- Wrings a floor robot's wet mop roller as it turns, and leads the dirty water to a gutter.
- Datum: roller axis, rearward and up. The pile reaches 23.5 mm radius over a tube of 20 mm, and is 293 mm long.
- Carrier over the roller: flat top 26.8 mm up, rear edge 21.5 mm back. Four 2.2 mm screws, 17.5 mm back, at 40 and 125 mm either side of the middle.
- Gutter: open from 25.9 to 37.8 mm back, rim level with 0.5 mm up. The carrier can sink 2 mm.
- The gutter's room ends 137.5 mm either side of the middle. Rubber plugs, 5 mm long, are glued into the two ends of the part's trough, so that no water runs out past it.
- The roller's motor gives 1 N m at peak.
- Always wet, with grit and floor cleaner.
- 150,000 a year.

The part is one long, even section that is always wet and rubbed by grit. Stainless strip, punched first and then roll formed, gives a straight 290 mm lip without welding. The strip is 0.6 mm thick.

A flange screws to the carrier's top. From there the strip runs down behind the carrier, steps back to form a trough, and returns forward to the lip. The lip stands 22.2 mm from the axis, 1.3 mm into the pile, enough to squeeze it without reaching the tube.

The floor falls 20° away from the lip, so water leaves the pile. Seven slots, 4 x 32 mm, drop it 26 to 29.8 mm behind the axis, inside the gutter. They are wide enough to pass fluff.

The slots are the weak section. At peak, 1 N m / 22.2 mm = 45 N; 45 x 8.8 / (66 x 0.6² / 6) = 100 MPa, about half the yield strength.

CAD program (build123d, mm):

```python
"""Scraper. Stainless strip along x: its lip wrings the pile, and its floor falls to wide slots over the gutter.
The origin is on the floor under the robot's middle, y points rearward and z up: the roller's axis lies at y = 82, z = 23.5."""

import math
from build123d import *

DRAFT = 0.6
SMALL = 2.2
CARRIER_Z = (12, 50.3)
SCRAPER_L, SCRAPER_T, SCRAPER_SCREWS = 290, 0.6, (-125, -40, 40, 125)
SCRAPER_Y, SCRAPER_Z, SCRAPER_SLOPE = (96, 106.4, 114.7, 101.6), (34, 41), 20  # flange, back, trough and lip; lip and step
SPILL_AT = 8.8
SPILL_W = 4
SPILLS = [(x - 14, x + 14) for x in range(-120, 121, 40)]
SCRAPER_SCREW_Y = 99.5


def discs(d, *centres):
    with BuildSketch() as sketch:
        with Locations(*(centres or [(0, 0)])):
            Circle(d / 2)
    return sketch.sketch


def poly(*corners, r=0):
    """A polygon with its corners rounded to r, or to a corner's own third number."""
    turning = sum(a[0] * b[1] - b[0] * a[1] for a, b in zip(corners, corners[1:] + corners[:1]))
    with BuildSketch() as sketch:
        Polygon(*[c[:2] for c in corners[::1 if turning > 0 else -1]], align=None)
        for c in corners:
            if radius := c[2] if len(c) > 2 else r:
                fillet(sketch.vertices().sort_by_distance((*c[:2], 0))[0], radius)
    return sketch.sketch


def bar(a, b, width):
    with BuildSketch() as sketch:
        with Locations(((a[0] + b[0]) / 2, (a[1] + b[1]) / 2)):
            SlotCenterToCenter(math.dist(a, b), width, rotation=math.degrees(math.atan2(b[1] - a[1], b[0] - a[0])))
    return sketch.sketch


def polar(r, angle, centre=(0, 0)):
    return centre[0] + r * math.cos(math.radians(angle)), centre[1] + r * math.sin(math.radians(angle))


def pad(sketches, start, end, draft=DRAFT, on=Plane.XY, mode=Mode.ADD):
    """Extrudes from one height to another, narrowing on the way by the draft."""
    way, prisms = Vector(0, 0, math.copysign(1, end - start)), []
    for face in [f for sketch in (sketches if isinstance(sketches, list) else [sketches]) for f in sketch.faces()]:
        prism = extrude(face, amount=abs(end - start), dir=way, mode=Mode.PRIVATE).solid()
        if draft:
            prism = prism.draft([f for f in prism.faces() if abs(f.normal_at().Z) < 0.5], Plane((0, 0, 0), z_dir=way), draft)
        prisms.append(on.offset(start).location * prism)
    return Part(Compound(prisms).wrapped) if mode == Mode.PRIVATE else add(prisms, mode=mode)


def cut(sketches, start, end, draft=DRAFT, on=Plane.XY):
    return pad(sketches, start, end, draft, on, Mode.SUBTRACT)


def on_slope(along, above=0):
    """A place (y, z) along the scraper's floor from its lip, and above its underside."""
    return polar(above, 90 - SCRAPER_SLOPE, polar(along, -SCRAPER_SLOPE, (SCRAPER_Y[3], SCRAPER_Z[0])))


def trough_corner(inside):
    """Where the floor meets the rear wall, so far inside the strip's outer faces."""
    y, z = on_slope(0, inside)
    return SCRAPER_Y[2] - inside, z - (SCRAPER_Y[2] - inside - y) * math.tan(math.radians(SCRAPER_SLOPE))


(flange, back, trough, _), step, top, t = SCRAPER_Y, SCRAPER_Z[1], CARRIER_Z[1], SCRAPER_T
section = poly(on_slope(0), (*trough_corner(0), 2 * t), (trough, step, 2 * t), (back, step, t), (back, top + t, 2 * t), (flange, top + t),
               (flange, top), (back - t, top, t), (back - t, step - t, 2 * t), (trough - t, step - t, t), (*trough_corner(t), t), on_slope(0, t))
floor = Plane((0, *on_slope(SPILL_AT)), x_dir=(1, 0, 0), z_dir=(0, *polar(1, 90 - SCRAPER_SLOPE)))
with BuildPart() as scraper:
    pad(section, -SCRAPER_L / 2, SCRAPER_L / 2, 0, Plane.YZ)
    cut(discs(SMALL + 0.4, *[(x, SCRAPER_SCREW_Y) for x in SCRAPER_SCREWS]), top, top + t, 0)
    cut([bar((x0, 0), (x1, 0), SPILL_W) for x0, x1 in SPILLS], -0.1, t + 0.1, 0, floor)

result = scraper.part
```
